A camera that looks straight down at connector pins hangs from the end of a horizontal arm, and this piece joins the two. The arm's end face is 40 wide and 80 high, with two M8 threads 20 mm above and below its centre. The camera's upright mounting face has two M4 threads, one above the other and 24 apart, with their midpoint 113 mm below the arm's centre; its optical axis lies 40 mm in front of that face. Camera, lens and light weigh 0.38 kg. Fitters must be able to move the camera 12 mm up or down and tilt it 10 degrees to either side, then lock it. Ten are needed a year.

Both mounting faces are upright and parallel, so a flat plate does the job, and slots give the two adjustments. I laser cut it from 5 mm 6061, drill the pivot hole and anodise it.

Two upright slots, 9 wide, take the arm's M8 screws and allow 12 mm each way. Their centres are 40 apart, which leaves 7 mm of metal between them. The upper camera screw sits in a 4.5 mm hole and acts as the pivot. The lower one runs in an arc of 24 mm radius, 10 degrees to each side. Tightening the screws locks both settings.

The plate is 70 wide and 242 long. The camera's 3.7 N at 40 mm bends it with 0.15 N·m, about 0.6 MPa beside a slot.

The model, in OpenSCAD:

```openscad
// Camera plate.

$fn = 96;

CLEARANCE_4 = 4.5;
CLEARANCE_8 = 9;
P = 40;
BEAM_Z = 1310;
CAMERA_Z = 1197;
CAMERA_PLATE_W = 70;
CAMERA_PLATE_T = 5;
CAMERA_PLATE_Z = 1120;
// slots let it be set this far up or down, and tilted to either side
CAMERA_SCREWS = 24;
CAMERA_LIFT = 12;
CAMERA_TILT = 10;
CORNER_R = 4;

pivot = CAMERA_Z - BEAM_Z + CAMERA_SCREWS / 2;
bottom = CAMERA_PLATE_Z - BEAM_Z;
top = P + CAMERA_LIFT;

function polar(r, a) = r * [cos(a), sin(a)];

module outline() {
    offset(r = CORNER_R) offset(delta = -CORNER_R)
        translate([-CAMERA_PLATE_W / 2, bottom])
            square([CAMERA_PLATE_W, top - bottom]);
}

// An upright slot, its end centres travel to either side of the middle.
module lift_slot(travel, d) {
    hull()
        for (y = [-travel, travel])
            translate([0, y]) circle(d = d);
}

// A slot of width w along an arc of radius r, tilt degrees to either side of straight down.
module swing_slot(r, tilt, w) {
    angles = [for (i = [-tilt : tilt]) -90 + i];
    polygon(concat(
        [for (a = angles) polar(r + w / 2, a)],
        [for (i = [len(angles) - 1 : -1 : 0]) polar(r - w / 2, angles[i])]
    ));
    for (a = [-90 - tilt, -90 + tilt])
        rotate(a) translate([r, 0]) circle(d = w);
}

rotate([90, 0, 0])
    linear_extrude(CAMERA_PLATE_T)
        difference() {
            outline();
            translate([0, pivot]) {
                circle(d = CLEARANCE_4);
                swing_slot(CAMERA_SCREWS, CAMERA_TILT, CAMERA_PLATE_T);
            }
            for (z = [-P / 2, P / 2])
                translate([0, z]) lift_slot(CAMERA_LIFT, CLEARANCE_8);
        }
```
